One spring-loaded pin design has to lock both the seat and the backrest of a gym machine: two per machine, 400 a year. Distances are from the outer face of the fixed tube, positive outward.

The pin runs in a housing on that face. It is guided by a 10.2 mm hole up to 6 mm, then comes a 14.5 mm chamber up to 29 mm, where a nut with an 8.4 mm bore begins. The nut's outer end is at 52 mm. A spring, 13 mm outside and 10.8 mm inside, needs 20 mm between the pin and the nut. A bought knob with a 14 mm deep M8 thread goes on outside.

Inward, on the seat, come 3 mm of fixed wall, a 3.35 mm gap and the moving tube's 4.8 mm wall. The holes in the fixed walls are 10.5 mm, and so are those in the moving tubes, except the first in each, for the setting that rests on its stop, which is 12 mm. The backrest's moving tube lies 5 mm in, with a 4 mm wall. A 10 mm pull must free either one. The worst load is 2.5 kN across the pin, on the seat.

The nose is 9.9 mm, which slides in the guide and drops easily into a 10.5 mm hole. It reaches 13 mm inward, right through the seat's moving wall, which ends at 11.15 mm. Pulled out by 10 mm, it stops 3 mm in, clear of both moving tubes.

The hole in the seat's fixed wall is wider than the guide, so the load bends the pin over the guide's mouth: 2.5 kN × 8.75 mm, to the middle of the moving wall, on 95 mm³ is about 230 MPa. The stem leans on the nut's outer end, 52 mm out, so at its 8 mm root, 19 mm out, 33/52 of that moment is left: 13.9 N m on 50 mm³, about 280 MPa. I take C45 from cold-drawn 16 mm bar, which yields at about 500 MPa, 1.8 times that, and wears well; it is turned in two set-ups and blackened.

- A 14 mm collar from 6 to 9 mm rests on the housing's floor and leaves the spring its 20 mm.
- The 9.9 mm body carries on to 19 mm, inside the spring. Its shoulder meets the nut after exactly 10 mm.
- The 8 mm stem passes through the nut to 65 mm, with 14 mm of M8 thread for the knob. The knob goes on only 12 mm, with threadlocker, and stays 1 mm clear of the nut; screwed right home, it would hold the pin 1 mm out.

Both ends have 1 mm chamfers.

The part in CadQuery (millimetres):

```python
"""Pull pin."""

import cadquery as cq

PIN_D = 9.9
PIN_STROKE = 10
PIN_REACH = 13
BARREL_L = 48
BARREL_FLOOR = 6
NUT_IN = 19
COLLAR_D = 14
COLLAR_T = 3
STEM_D = 8
STEM_TOP = 65
SPRING_Z = BARREL_FLOOR + COLLAR_T

PIN_SHOULDER = BARREL_L - NUT_IN - PIN_STROKE

nose, collar, stem = PIN_D / 2, COLLAR_D / 2, STEM_D / 2

result = (
    cq.Workplane("XZ")
    .polyline([
        (0, -PIN_REACH), (nose - 1, -PIN_REACH), (nose, 1 - PIN_REACH),
        (nose, BARREL_FLOOR), (collar, BARREL_FLOOR), (collar, SPRING_Z),
        (nose, SPRING_Z), (nose, PIN_SHOULDER), (stem, PIN_SHOULDER),
        (stem, STEM_TOP - 1), (stem - 1, STEM_TOP), (0, STEM_TOP),
    ])
    .close()
    .revolve(360, (0, 0, 0), (0, 1, 0))
)
```
